Three of these join the deck of a robot's base to three magnets standing on a table; nothing else connects them. Datum is the base's axis at table height. The deck's flat edge lies 103 mm out and has M4 threads at a height of 54 mm, 30 and 90 mm either side of the middle. The magnets are 60 mm wide blocks on radial lines 60° to each side. Their facing flanks have M6 threads at radii of 171 and 215 mm, 25 mm up. A disc covers the deck at 60 mm, and only the magnets may touch the table. A stop of the arm loads each flank joint with 540 N vertically. Yearly need is 600.

One strip can follow the deck's edge and then turn 30° at each end to lie on the magnets' flanks. It is laser-cut from 6 mm aluminium and bent twice. 5052-H32 takes the 10 mm inside radius; 6061-T6 of this thickness would be likely to crack.

The strip stands on edge, where it is stiff. Its height of 56 mm runs from 4 mm above the table to the deck's top, so it clears the table and ends flush with the deck under the disc. A flank load of 540 N acts about 60 mm beyond the outer deck screw; its 32 N m give about 14 MPa across that screw's hole.

The holes are drilled after bending, because the scatter of two bends would otherwise shift the magnets' screws. The deck's four screws are countersunk; the magnets' have plain 6.6 mm holes.

The model, in CadQuery:

```python
"""Side plate."""

import math
import cadquery as cq

CLEAR = {2.5: 2.9, 3: 3.4, 4: 4.5, 5: 5.5, 6: 6.6, 8: 9, 12: 14}
SUNK = 2.24  # head of ISO 10642, in diameters
MAGNET_R = 190
MAGNET_L = 70
MAGNET_W = 60
MAGNET_SCREW_R, MAGNET_SCREW_Z = (171, 215), 25
SIDE_T, SIDE_H, SIDE_BEND, BASE_H = 6, 56, 10, 60
DECK_T = 12
DECK_R = 154
SIDE_SCREWS = (-90, -30, 30, 90)
SIDE_R = DECK_R * math.cos(math.radians(60)) + MAGNET_W / 2 * math.sin(math.radians(60))  # the deck's long edges


def cheek_point(side, r, out):
    """Point at r along a cheek, `out` away from the magnet's middle plane."""
    a = math.radians(60 * side)
    return (r * math.cos(a) + side * out * math.sin(a), r * math.sin(a) - side * out * math.cos(a))


def side_plate_outline():
    """Outline of the side plate that faces +x, with sharp bends."""
    near, far = MAGNET_W / 2, MAGNET_W / 2 + SIDE_T
    end_r = MAGNET_R + MAGNET_L / 2 - 1
    bend_r = DECK_R + SIDE_T * math.tan(math.radians(15))
    return [
        cheek_point(-1, end_r, near),
        cheek_point(-1, DECK_R, near),
        cheek_point(1, DECK_R, near),
        cheek_point(1, end_r, near),
        cheek_point(1, end_r, far),
        cheek_point(1, bend_r, far),
        cheek_point(-1, bend_r, far),
        cheek_point(-1, end_r, far),
    ]


def make_side_plate(sunk=0.1):
    """The screw heads' tops lie `sunk` below the outer face."""
    plate = (
        cq.Workplane("XY", origin=(0, 0, BASE_H - SIDE_H))
        .polyline(side_plate_outline())
        .close()
        .extrude(SIDE_H)
    )
    # inside, then outside of the bends
    plate = plate.edges("|Z").edges(">>X[1]").fillet(SIDE_BEND)
    plate = plate.edges("|Z").edges("<X").fillet(SIDE_BEND + SIDE_T)

    # seats of ISO 10642 heads
    plate = (
        plate.copyWorkplane(cq.Workplane("YZ", origin=(SIDE_R + SIDE_T, 0, BASE_H - DECK_T / 2)))
        .pushPoints([(y, 0) for y in SIDE_SCREWS])
        .cskHole(CLEAR[4], SUNK * 4 + 2 * sunk, 90, SIDE_T)
    )

    # magnet screws, on both cheeks
    for side in (-1, 1):
        x, y = cheek_point(side, 0, MAGNET_W / 2 + SIDE_T)
        along = cheek_point(side, 1, 0)
        cheek = cq.Plane(origin=(x, y, MAGNET_SCREW_Z), xDir=(*along, 0), normal=(x, y, 0))
        plate = (
            plate.copyWorkplane(cq.Workplane(cheek))
            .pushPoints([(r, 0) for r in MAGNET_SCREW_R])
            .hole(CLEAR[6], SIDE_T)
        )
    return plate


result = make_side_plate()
```
